- A gear that stands still while a motor's pinion walks round it and swings a manipulator arm.
- Pinion: module 1, 14 teeth, 20° pressure angle, profile shift +0.3, 10 mm wide; 50 mm between axes.
- Hub: a 32 mm seat, 9 mm long, between a flange and a circlip. A tolerance ring in the seat's groove grips the gear's bore.
- When the arm is forced, the gear must slip on that ring at 18 N m, again and again.
- Four pillars, 11 mm thick, circle the gear with the pinion, 52 mm from the axis.
- Slow, greased, in a closed housing.
- Ten a year.

The centre distance asks for 100 teeth in all, so this gear has 86 and the ratio is 6.14. The pinion's profile is shifted out by 0.3; this one goes in by 0.3, which keeps the distance at 50 mm. Its tips are then 87.4 mm across and pass the pillars with 2.8 mm to spare.

At 18 N m the teeth carry 18 / 0.043 = 420 N. Over a 9 mm face of module 1 that is roughly 110 MPa at the root, which C45 takes unhardened. The face fills the hub's seat exactly, and the pinion is 1 mm wider, so it always covers it.

The bore is a plain 32 mm, with no key, because the tolerance ring has to slide in it. Chamfers on both sides lead it over the ring. The blank is turned and the teeth are hobbed.

CAD program (build123d, mm):

```python
"""Swing gear."""

import math
from functools import cache
from build123d import *

EASE = 0.4
SWING_RING = (32, 4)
SWING_TEETH = (86, 14)
SWING_MODULE = 1
SWING_SHIFT = 0.3
SWING_FACE = 9
FLIP = Rot(180, 0, 0)
DOWN = (Align.CENTER, Align.CENTER, Align.MAX)


def polar(radius, angle):
    return radius * math.cos(math.radians(angle)), radius * math.sin(math.radians(angle))


def level(z, up=1):
    """The face at height z that looks up or down; x stays x."""
    return Pos(0, 0, z) if up > 0 else Pos(0, 0, z) * FLIP


def drill(places, d, depth):
    with Locations(*places):
        Cylinder(d / 2, depth, align=DOWN, mode=Mode.SUBTRACT)


def seat(places, d, depth):
    """A bore with a lead-in."""
    drill(places, d, depth)
    with Locations(*places):
        Cone(d / 2, d / 2 + EASE, EASE, align=DOWN, mode=Mode.SUBTRACT)


def half_tooth(module, teeth, radius, backlash, shift=0.0):
    """Half the angle that a 20 degree involute tooth takes at that radius."""
    pitch, pressure = module * teeth / 2, math.radians(20)
    at = math.acos(min(pitch * math.cos(pressure) / radius, 1))
    thickness = module * (math.pi / 2 + 2 * shift * math.tan(pressure)) - backlash
    return math.degrees(thickness / (2 * pitch) + math.tan(pressure) - pressure - math.tan(at) + at)


def gear_outline(module, teeth, z, turn=0.0, backlash=0.08, addendum=1.0, shift=0.0):
    """Involute teeth, the first of them on +x."""
    pitch = module * teeth / 2
    root, tip = pitch + (shift - 1.25) * module, pitch + (shift + addendum) * module
    base = max(pitch * math.cos(math.radians(20)), root)
    radii = (base, (2 * base + tip) / 3, tip)
    edges = []
    for k in range(teeth):
        def at(radius, way, step=0):
            return (*polar(radius, turn + 360 * (k + step) / teeth + way * half_tooth(module, teeth, radius, backlash, shift)), z)
        edges += [Edge.make_three_point_arc(*(at(r, way) for r in radii)) for way in (-1, 1)]
        edges += [Edge.make_three_point_arc(at(tip, -1), at(tip, 0), at(tip, 1)), Edge.make_three_point_arc(at(root, 1), at(root, 0, 0.5), at(root, -1, 1))]
        edges += [Edge.make_line(at(root, way), at(base, way)) for way in (-1, 1) if base > root]
    return Face(Wire(edges))


@cache
def make_swing_gear():
    """It slips on its hub at 18 N m, which is 2.9 N m at the gearhead."""
    with BuildPart() as gear:
        extrude(gear_outline(SWING_MODULE, SWING_TEETH[0], 0, shift=-SWING_SHIFT), amount=SWING_FACE, dir=(0, 0, 1))
        seat([level(SWING_FACE), level(0, -1)], SWING_RING[0], SWING_FACE)
    return gear.part


result = make_swing_gear()
```
